Design the pinion that takes a gearmotor's torque to the track wheel of a pool robot. It drives an internal ring of 74 teeth, module 1.5, 20°, profile shift 0.3, at a centre distance of 45 mm; the ring's tooth roots lie at a radius of 57.75. Ratio 74:14.

Along the axis, from the end of the motor's seal housing: the 8 mm shaft, with a flat to 7 over its last 14, ends at 14.5 and has an M4 thread in its end. A plastic bush with a bore of 16.3, narrowing to 16.0 toward the motor, lies from 16.1 to 28.7. The ring's teeth run from 30.7 to 47.7, where the wheel's web begins; the gaps between them narrow toward the web with a draft of 0.6°. Torque is 0.65 N m at 132 rpm, with peaks of 1.5. Everything here runs in pool water without grease. Make 40,000 a year.

Without grease, in water, acetal is the natural gear material, and moulding gives teeth, bearing surface and shaft socket in one piece.

The teeth are 13.5 wide and share 12 with the ring. At 1.5 N m the tooth load is 1.5 / 0.0105 = 143 N, or about 24 MPa with a form factor of 0.33. That leaves out the notch at the tooth roots: acetal cracks from sharp corners, so the roots are rounded to a radius of 0.4. The ring's tips clear it. The pinion's tips reach a radius of 57.4 from the wheel's axis, clear of the ring's roots.

The shaft ends short of the bush, so a hub 28.5 long reaches back to it. It is 16 across at the teeth and tapers 0.6° a side, like the bush, which keeps the play near 0.3 along its length. The flatted socket is 13.8 deep and also tapers, so it closes on the shaft at its floor. A 3 mm floor takes the M4 screw's head. From the tooth side an 11 mm bore lets screw and driver in, and keeps the walls even for moulding.

CAD program (CadQuery, mm):

```python
"""Drive pinion. Its long hub runs in a plastic bush, and reaches in to the motor's shaft.

The origin lies on the axis at the teeth's face toward the motor, 29.2 from the end of the seal housing; Z points away from the motor.
PINION_X, PINION_HUB_X and GEARMOTOR_X (the motor's face) are measured from the robot's middle, where the seal housing ends at 115.3.
"""

import math
import cadquery as cq

FINE_DRAFT = 0.6
WALL = 3
MODULE = 1.5
PINION_TEETH = 14
SHIFT = 0.3
BACKLASH = 0.25
TOOTH_ROOT_R = 0.4  # acetal cracks from sharp corners
PINION_X, PINION_W, PINION_HUB_X = 144.5, 13.5, 116
JOURNAL_D = 16
SHAFT_D = 8
SHAFT_FLAT = 7
SHAFT_L = 36.5
GEARMOTOR_X = 93.3


def lean(height, draft=FINE_DRAFT):
    return height * math.tan(math.radians(draft))


def polar(radius, angle):
    return radius * math.cos(math.radians(angle)), radius * math.sin(math.radians(angle))


def post(z, d, height):
    """A round post or pocket, d across at z and narrowing downward."""
    return cq.Solid.makeCone(d / 2, d / 2 - lean(height), height, cq.Vector(0, 0, z), cq.Vector(0, 0, -1))


def toothed(teeth, flank, z):
    """A wheel's outline with a tooth on X; flank holds three (radius, half thickness in degrees) from root to tip."""
    (root_r, root_half), (mid_r, mid_half), (tip_r, tip_half) = flank
    outline = cq.Workplane("XY", origin=(0, 0, z)).moveTo(*polar(root_r, -root_half))
    for k in range(teeth):
        at = 360 * k / teeth
        outline = (
            outline
            .threePointArc(polar(mid_r, at - mid_half), polar(tip_r, at - tip_half))
            .threePointArc(polar(tip_r, at), polar(tip_r, at + tip_half))
            .threePointArc(polar(mid_r, at + mid_half), polar(root_r, at + root_half))
            .threePointArc(polar(root_r, 360 * (k + 0.5) / teeth), polar(root_r, 360 * (k + 1) / teeth - root_half))
        )
    return outline.close().val()


def involute(teeth, root, tip, thicker, z, inset=0):
    """Involute teeth of 20 degrees with the profile shift, thicker by so much at the pitch circle."""
    alpha = math.radians(20)
    base = MODULE * teeth / 2 * math.cos(alpha)

    def inv(angle):
        return math.tan(angle) - angle

    def half(r):
        at_pitch = (math.pi / 2 + 2 * SHIFT * math.tan(alpha) + (thicker - 2.2 * inset) / MODULE) / teeth
        return math.degrees(at_pitch + inv(alpha) - inv(math.acos(min(base / r, 1))))

    return toothed(teeth, [(r - inset, half(r)) for r in (root, (root + tip) / 2, tip)], z)


def flatted(d, across, z):
    """A shaft's section with one flat."""
    x = across - d / 2
    y = math.sqrt((d / 2) ** 2 - x**2)
    return cq.Workplane("XY", origin=(0, 0, z)).moveTo(x, y).threePointArc((-d / 2, 0), (x, -y)).close().val()


def shaft_socket(z, depth):
    """Takes a motor's flatted shaft, and closes on it at its floor."""
    return cq.Solid.makeLoft([
        flatted(SHAFT_D + more, SHAFT_FLAT + more, z + rise)
        for rise, more in ((0, 0.03 + 2 * lean(depth)), (depth, 0.03))
    ])


def pinion_teeth(z):
    pitch_r = MODULE * PINION_TEETH / 2
    teeth = PINION_TEETH, pitch_r - MODULE * (1.25 - SHIFT), pitch_r + MODULE * (0.95 + SHIFT), -BACKLASH / 2
    return cq.Solid.makeLoft([involute(*teeth, z + rise, lean(rise)) for rise in (0, PINION_W)], True)


def at_root(edge):
    at = edge.Center()
    return abs(at.z - PINION_W / 2) < 1 and math.hypot(at.x, at.y) < MODULE * PINION_TEETH / 2


reach, socket = PINION_X - PINION_HUB_X, GEARMOTOR_X + SHAFT_L - PINION_HUB_X

pinion = (
    cq.Workplane(obj=pinion_teeth(0))
    .edges().filter(at_root).fillet(TOOTH_ROOT_R)
    .union(cq.Workplane(obj=post(0, JOURNAL_D, reach)))
    .cut(cq.Workplane(obj=shaft_socket(-reach, socket)))
    .cut(cq.Workplane(obj=post(PINION_W, 11, PINION_W + reach - socket - WALL)))
    .cut(cq.Workplane("XY", origin=(0, 0, -reach)).circle(4.3 / 2).extrude(reach))
)

result = pinion
```
